On the cable side of a robot's wrist, something has to join the turning wrist body to its support bearing and let the cables through.

Distances are along the bend axis, from the middle of the fork. The body has a 62 H7 bore and, round it, a flat at 34 mm in an 81 mm recess. The fork's fixed face is at 39 mm. The bearing, 30 × 42 × 7 mm, lies from 40 to 47 mm and is bonded into the fork. The drive on the other side already fixes the wrist sideways, so the bearing must not do so too. The fork's cheek has to slide off for service.

The wrist motor's leads pass through the middle with sockets on their ends, the largest 9 × 14 mm. One earth wire ends on the inner side, always at the same spot. An end-stop crash puts about 2.2 kN on the bearing. Grease and damp must not creep past. Make 600 a year.

All the working faces are round and concentric, so I turn the hub from 6061-T6 bar. The journal and its groove come first, then the spigot.

The 62 mm spigot centres it in the body. The flange is 80 mm across and 4 mm thick, and ends 1 mm short of the fork. The journal is 0.025 mm under 30, so the bearing slips off with the cheek. An O-ring in the journal seals it and keeps the ring from creeping. The shoulder stops 0.5 mm before the bearing, which leaves the side position to the drive.

A 22 mm bore passes the sockets and flares to 30 mm inside. Under the O-ring groove 191 mm² of metal remains, so the crash shears it at about 2 × 2,200 / 191 = 23 MPa.

Six sunk M3 screws sit on a 70 mm circle, one of them 10° out of step. The hub therefore fits one way only, and its M4 earth thread is always in the same place. That thread runs right through the flange, so its screw takes thread locker to keep damp out, as do the other six. Liquid gasket seals the flange to the body.

CAD program (FreeCAD, mm):

```python
"""Wrist hub."""

import math
import FreeCAD as App
import Part
from FreeCAD import Vector


def polar(radius, angle):
    return radius * math.cos(math.radians(angle)), radius * math.sin(math.radians(angle))


LEAD_IN = 0.5  # chamfer on seats and spigots
PLAY = 0.02  # off the diameter of a spigot that slips into its seat
BOND = 0.025  # off the journal's diameter: the bearing slips on and off, without retaining compound
RUNNING_GAP = 1
FLOAT = 0.5  # left between two faces that must not meet
CLEARANCE = 3.4
SUNK_HEAD = 2.24  # ISO 10642, over the thread's diameter
RING_GROOVE = 2.8
RING_DEPTH = 1.5
BEARING_BORE, BEARING_WIDTH = 30, 7
FOREARM_GAP = 39

PILOT, PILOT_END = 62, 30
FLANGE, FACE, TOP = 80, 34, FOREARM_GAP - RUNNING_GAP
BEARING_AT = 40
BORE, MOUTH = 22, 30
HUB_SCREW = 3
WRIST_HUB_SCREWS = [polar(35, a) for a in (30, 90, 150, 210, 270, 320)]  # they fit one way only
EARTH_SCREW = 4
WRIST_EARTH = (6, 21)


def broken(corners):
    """An outline with its corners (a, b, chamfer) cut off."""
    out = []
    for k, c in enumerate(corners):
        point = Vector(c[0], c[1], 0)
        if len(c) == 2:
            out.append(point)
            continue
        for i in (-1, 1):
            other = corners[(k + i) % len(corners)]
            way = (Vector(other[0], other[1], 0) - point).normalize()
            out.append(point + way * c[2])
    return out


def turned(corners):
    """An outline of (radius, y) swept round y."""
    points = broken(corners)
    face = Part.Face(Part.makePolygon(points + [points[0]]))
    return face.revolve(Vector(0, 0, 0), Vector(0, 1, 0), 360)


def o_ring_seat(radius, start):
    """The corners of an O-ring's groove in a spigot's profile."""
    end = start + RING_GROOVE
    return [(radius, start), (radius - RING_DEPTH, start), (radius - RING_DEPTH, end), (radius, end)]


def hub_profile():
    """Its shoulder stays clear of the bearing, as the gear alone places the link along the axis. The journal slips into the bearing, on an O-ring that seals it and keeps it from creeping."""
    end, journal = BEARING_AT + BEARING_WIDTH, (BEARING_BORE - BOND) / 2
    shoulder, pilot = BEARING_BORE / 2 + 1.5, (PILOT - PLAY) / 2
    return [(MOUTH / 2, PILOT_END), (pilot, PILOT_END, LEAD_IN), (pilot, FACE), (FLANGE / 2, FACE, LEAD_IN),
            (FLANGE / 2, TOP, LEAD_IN), (shoulder, TOP), (shoulder, BEARING_AT - FLOAT), (journal, BEARING_AT - FLOAT),
            *o_ring_seat(journal, BEARING_AT + (BEARING_WIDTH - RING_GROOVE) / 2), (journal, end, LEAD_IN), (BORE / 2, end, 1.5), (BORE / 2, TOP - 1)]


def make_wrist_hub():
    hub = turned(hub_profile())

    # countersunk holes for the hub screws
    r, head = CLEARANCE / 2, SUNK_HEAD * HUB_SCREW / 2
    sunk = turned([(0, FACE - 0.5), (r, FACE - 0.5), (r, TOP + r - head), (head, TOP), (head, TOP + 0.01), (0, TOP + 0.01)])
    tools = [sunk.translated(Vector(x, 0, z)) for x, z in WRIST_HUB_SCREWS]

    # through thread for the earth screw
    x, z = WRIST_EARTH
    tools.append(Part.makeCylinder(EARTH_SCREW / 2, TOP - PILOT_END + 2, Vector(x, PILOT_END - 1, z), Vector(0, 1, 0)))

    for tool in tools:
        hub = hub.cut(tool)
    return hub


result = make_wrist_hub()
Part.show(result)
```
